A three-part telescopic pole carries a brush head over solar panels. This is its front section, the thinnest. Datum: its front end.

- It enters a socket with a 29.1 mm bore, 32 mm deep. Two M4 screws, opposite each other, hold it 18 mm from the end.
- A clamp with a 29.2 mm bore grips it over 26 mm; its screw pulls with 2.7 kN. With the pole closed, the clamp touches the socket. It must be able to move back by 1,000 mm.
- Behind the clamp's last position, a sliding guide is glued over the final 118 mm.
- An 8 mm hose and a 7 mm cable run inside, side by side.
- At full stretch the lifted head hangs 32 N at 1.1 m from the clamp.
- The operator carries it for hours in wet weather, so mass counts.
- 200 a year.

Socket and clamp fix the outside at 29 mm. The length is a sum: 32 in the socket, 26 under the clamp, 1,000 of travel and 118 under the guide make 1,176 mm.

The wall is the free choice. At 1.2 mm the section modulus is 700 mm³, and the lifted head bends it with 32 × 1,100/700 = 50 MPa, far below the yield of 6061-T6. The clamp squeezes the same spot with about 2,700/(26 × 1.2) = 87 MPa round the tube. On the side that the bending stretches, the two add up to about 140 MPa, still well below the yield of 240 MPa. The tube then weighs about 0.33 kg; the same tube in steel would weigh nearly three times that. Its 26.6 mm bore passes hose and cable with room to slide.

It is sawn from drawn tube, which is round and smooth enough to slide as it comes, and is left bare, since 6061 stands wet weather. The only other work is a 4.2 mm hole straight through both walls, 18 mm from the front end, snug on the two M4 screws. Both ends and the hole are deburred inside and out, so that the tube enters its socket and doesn't scratch hose or cable.

The part in CadQuery (millimetres):

```python
"""Front tube."""

import cadquery as cq

TUBE_SEAT = 66
SOCKET_END = 98
SOCKET_SCREW = 84
POLE_DS, POLE_WALL, POLE_L, STROKE = (29, 34, 39), 1.2, 1500, 1000
CLAMP_NOSE = 26
CLAMP_TAIL = 28
GUIDE_L = 120
GUIDE_LIP = 2
CAP_T = 6
CLAMP_S = (SOCKET_END, SOCKET_END + CLAMP_NOSE + CLAMP_TAIL)
TUBE_S = (TUBE_SEAT, CLAMP_S[0] + CLAMP_NOSE, CLAMP_S[1] + CLAMP_NOSE)
GUIDE_S = (TUBE_S[1] + STROKE, TUBE_S[2] + STROKE)
TUBE_L = (*[GUIDE_S[k] + GUIDE_L - GUIDE_LIP - TUBE_S[k] for k in (0, 1)], POLE_L - CAP_T - TUBE_S[2])
SNUG_M4 = 4.2


def tube(d, wall, length):
    return cq.Workplane("XY").circle(d / 2).circle(d / 2 - wall).extrude(length)


screw_hole = (
    cq.Workplane("YZ", origin=(0, 0, SOCKET_SCREW - TUBE_SEAT))
    .circle(SNUG_M4 / 2)
    .extrude(POLE_DS[0], both=True)
)
pole = tube(POLE_DS[0], POLE_WALL, TUBE_L[0]).cut(screw_hole)

result = pole
```
